This part closes the underside of a small vehicle's body, 65 mm above damp ground, and carries the electronics and battery; 40 are needed a year. Measured from its middle, x forward, it meets walls with a 260 × 200 mm outline and M3 threads at x = 0 and ±82, y = ±90, and at x = ±117, y = 0 and ±90, while a circuit board stands 10 mm above its underside on M3 posts at x = -9 and 73, y = ±70, and at (8, 0) and (73, 0). A battery tray of 51 × 143 mm enters from below, centred at x = -52, seals against the underside and is held by M3 screws from below at x = -87 and -17, y = ±45; with its pack it weighs 0.45 kg, or 13 N in a 3 g bump.

The part is a flat closure with one large opening, so I cut it by laser from 2 mm aluminium 5052-H32. There are no bends: the walls bring the flanges. Powder coat protects it from the damp.

The opening is 52 × 144 mm, which leaves the tray 0.5 mm all round. Beside it, 28 mm of sheet remains on each long side of the body, and the underside stays flat for the tray's seal.

Twelve 3.4 mm holes pass the wall screws. The six board posts and four tray threads sit in 4.2 mm holes as pressed-in hardware, because nobody can hold a nut inside once the body is closed. 5052 is soft enough to flow round that hardware. The tray holes stand 9 mm from the opening's edge, so 6.9 mm of metal is left between them.

The model, in CadQuery:

```python
"""Floor."""

import cadquery as cq

BOX_L = 260
BOX_W = 200
SHEET = 2  # thickness
SCREW_Y = 90
END_SCREW_X = 117
SIDE_SCREWS = [-82, 0, 82]
END_SCREWS = [-SCREW_Y, 0, SCREW_Y]
LID_HOLES = [(x, s * SCREW_Y) for s in (-1, 1) for x in SIDE_SCREWS] + [(s * END_SCREW_X, y) for s in (1, -1) for y in END_SCREWS]
CLINCH_HOLE = 4.2
BATTERY = (46, 138, 26)
BATTERY_X = -52  # the middle of the tray and of its opening
TRAY_WALL = 2
TRAY = (BATTERY[0] + 1 + 2 * TRAY_WALL, BATTERY[1] + 1 + 2 * TRAY_WALL)
HATCH = (TRAY[0] + 1, TRAY[1] + 1)  # the opening in the floor, through which the tray goes in from below
TRAY_SCREWS = [(x, y) for x in (-35, 35) for y in (-45, 45)]
BOARD_X = 32
BOARD_HOLES = [(x, y) for x in (-41, 41) for y in (-70, 70)] + [(-24, 0), (41, 0)]
CLEAR = {3: 3.4, 4: 4.5}


def pierced(length, width, corner, t, *holes):
    """A flat plate with rounded corners and groups of holes: (diameter, places)."""
    plate = cq.Workplane("XY").rect(length, width).extrude(t).edges("|Z").fillet(corner)
    for d, places in holes:
        plate = plate.cut(cq.Workplane("XY").pushPoints(places).circle(d / 2).extrude(t))
    return plate


BOARD_POSTS = [(BOARD_X + x, y) for x, y in BOARD_HOLES]
TRAY_HOLES = [(BATTERY_X + x, y) for x, y in TRAY_SCREWS]

floor = pierced(BOX_L, BOX_W, 2, SHEET, (CLEAR[3], LID_HOLES), (CLINCH_HOLE, BOARD_POSTS + TRAY_HOLES))
hatch = cq.Workplane("XY").center(BATTERY_X, 0).rect(*HATCH).extrude(SHEET).edges("|Z").fillet(3)

result = floor.cut(hatch)
```
